- Base of a wheeled wall printer: mast and console above, wheels below. Datum: centre of its top, (x, y) in mm.
- Wheel blocks below, outer faces x ±195: M6 threads (±182.3, ±110), (±182.3, ±150).
- Beam hangers below, to y ±170: M6 (±22, ±162).
- M8 threads above: mast (−140, 50), (−140, 90); posts (−5, ±125). Toothed washers under these screws' heads, below the plate, earth mast and posts through it.
- Scan-drive plates above, M5 threads: (−151, 25.2), (−127, 25.2), (−151, 114.8), (−70, 114.8).
- Travel drive below, M5 threads: (132.2, 21), (132.2, 49); shifts 4 along y to tighten its belt.
- Travel guard below, M4 nuts: (182, 15), (182, 80).
- Screwed down from above: console, M5 (98, ±127), (156, ±127); belt guard, M4 (−108, −36); earth lead, M4 (40, −70).
- Cable grommet, 22 hole: (40, −25).
- Load: 39 kg, plus 80 N m from a push on the mast.
- 300 a year.

Everything bolts to this one plate, so its stiffness decides how far the mast leans. I take 9.53 mm 6061 plate; 6.35 mm would be (9.53/6.35)³ = 3.4 times as soft. The push enters at the mast's foot, 40 × 80 mm. If a strip only 40 mm wide took it all, the drive plate's two 5.5 mm holes beside the foot would leave 29 mm of it, and 80 N m would give 80,000/(29 × 9.53²/6) = 182 MPa, against a yield of about 240 MPa for 6061-T6.

The outline is 390 × 340 mm, flush with the wheel blocks' outer faces and covering the hangers. It is laser-cut, then drilled, countersunk and tapped in a jig, which costs less than milling at 300 a year.

The wheel-block screws are countersunk. Mast, posts and drive plates are screwed from below through clearance holes. Console, belt guard and earth lead have threads in the plate itself, so they can be fitted from above with no nut to hold underneath.

Two slots, 7 mm wide with 4 mm of travel, let the travel drive slide to tighten its belt. The plate is anodised with masking. The film insulates, so the metal stays bare in the earth lead's thread and 12 mm across round it on top, and 18 mm across round the four mast and post holes below, where the toothed washers sit.

CAD program (build123d, mm):

```python
"""Deck. z = 0 is its underside; the brief's datum, the centre of its top, lies at z = PLATE."""

from build123d import *

PLATE = 9.53
CLEAR = {3: 3.4, 4: 4.5, 5: 5.5, 6: 6.6, 8: 9}
SINK = 2.24  # ISO 10642 head, in diameters
CELL = 30
MAST_CELL = 40
HTD5 = dict(pitch=5, back=1.17, land=0.57, root=1.55, tip=0.85, deep=1.8, groove=3.25, groove_deep=2.16, flange=1.5, hub=8)
WHEELBASE = 250
AXLE_Y = WHEELBASE / 2
DECK_X = 390
DECK_Y = 340
DECK_R = 5
DECK_CABLE, DECK_EARTH, PLATE_GROMMET_HOLE = (40, -25), (40, -70), 22
BLOCK_T = 25.4
BLOCK_X = DECK_X / 2 - BLOCK_T / 2
BLOCK_SCREW_Y = (-25, 15)  # from the axle
BEAM_AHEAD = 37
HANGER_SCREW_X = 22
TRAVEL_TEETH = 24
TRAVEL_BELT_TEETH = 60
TRAVEL_Y = AXLE_Y - (TRAVEL_BELT_TEETH - TRAVEL_TEETH) * HTD5["pitch"] / 2
TRAVEL_PULLEY_X = 138
TRAVEL_FACE_X = TRAVEL_PULLEY_X - 1 - PLATE
TRAVEL_SCREW_Y = 14
TRAVEL_SLOT = 7
TENSION = 4
TRAVEL_GUARD_SCREWS = [(182, 15), (182, 80)]
MAST_X = -140
MAST_Y = 70
MAST_NEAR, MAST_FAR = MAST_Y - MAST_CELL, MAST_Y + MAST_CELL
MAST_CORES = (-MAST_CELL / 2, MAST_CELL / 2)
SCAN_X = -95
SCAN_PLATE_LEFT = MAST_X - MAST_CELL / 2 - SCAN_X
SCAN_PLATE_RIGHT = 39
FRONT_PLATE_FEET = (-56, -32)
REAR_PLATE_FEET = (-56, 25)
GUARD_NEAR = -25
GUARD_X = SCAN_X + (SCAN_PLATE_LEFT + SCAN_PLATE_RIGHT) / 2
GUARD_FOOT_SCREW = 11
POST_X = -5
POST_Y = 125
CONSOLE_X = POST_X + CELL / 2
SIDE_SCREW_Y = 127
SIDE_SCREW_X = (88, 146)
BOTH = (-1, 1)


def grid(a, b):
    """The four corners of a pattern a by b."""
    return [(i * a / 2, j * b / 2) for i in BOTH for j in BOTH]


def turned(outline):
    """A solid of revolution about z, from (radius, z) points."""
    return Solid.revolve(Face(Wire.make_polygon([(r, 0, z) for r, z in outline])), 360, Axis.Z)


class Rod(BasePartObject):
    """A cylinder between two heights."""

    def __init__(self, d, z0, z1, mode=Mode.ADD):
        super().__init__(Solid.make_cylinder(d / 2, abs(z1 - z0), Plane((0, 0, min(z0, z1)))), mode=mode)


class Drilled(Rod):
    """A plain hole from the face down."""

    def __init__(self, d, depth):
        super().__init__(d, 0, -depth, Mode.SUBTRACT)


class Sunk(BasePartObject):
    """A clearance hole, countersunk for ISO 10642."""

    def __init__(self, d, depth):
        r, head = CLEAR[d] / 2, SINK * d / 2
        super().__init__(turned([(0, 0), (head, 0), (r, r - head), (r, -depth), (0, -depth)]), mode=Mode.SUBTRACT)


BLOCK_SCREWS = [(s * BLOCK_X, e * (AXLE_Y - y)) for e in BOTH for s in BOTH for y in BLOCK_SCREW_Y]
HANGER_SCREWS = grid(2 * HANGER_SCREW_X, 2 * (AXLE_Y + BEAM_AHEAD))
TRAVEL_SCREWS = [(TRAVEL_FACE_X + PLATE / 2, TRAVEL_Y + s * TRAVEL_SCREW_Y) for s in BOTH]
COLUMN_SCREWS = [*[(MAST_X, MAST_Y + y) for y in MAST_CORES], *[(POST_X, s * POST_Y) for s in BOTH]]
PLATE_SCREWS = [*[(SCAN_X + x, MAST_NEAR - PLATE / 2) for x in FRONT_PLATE_FEET], *[(SCAN_X + x, MAST_FAR + PLATE / 2) for x in REAR_PLATE_FEET]]
CONSOLE_SCREWS = [(CONSOLE_X + x, s * SIDE_SCREW_Y) for s in BOTH for x in SIDE_SCREW_X]

with BuildPart() as deck:
    with BuildSketch():
        RectangleRounded(DECK_X, DECK_Y, DECK_R)
        with Locations(*TRAVEL_SCREWS):  # the travel belt is tightened in these
            SlotCenterToCenter(TENSION, TRAVEL_SLOT, rotation=90, mode=Mode.SUBTRACT)
        with Locations(DECK_CABLE):
            Circle(PLATE_GROMMET_HOLE / 2, mode=Mode.SUBTRACT)
    extrude(amount=PLATE)
    with Locations((0, 0, PLATE)):
        with Locations(*BLOCK_SCREWS):
            Sunk(6, PLATE)
        for places, d in ((HANGER_SCREWS, CLEAR[6]), (COLUMN_SCREWS, CLEAR[8]), (PLATE_SCREWS, CLEAR[5]), (TRAVEL_GUARD_SCREWS, CLEAR[4]), (CONSOLE_SCREWS, 5),
                          ([(GUARD_X, GUARD_NEAR - GUARD_FOOT_SCREW), DECK_EARTH], 4)):
            with Locations(*places):
                Drilled(d, PLATE)

result = deck.part
```
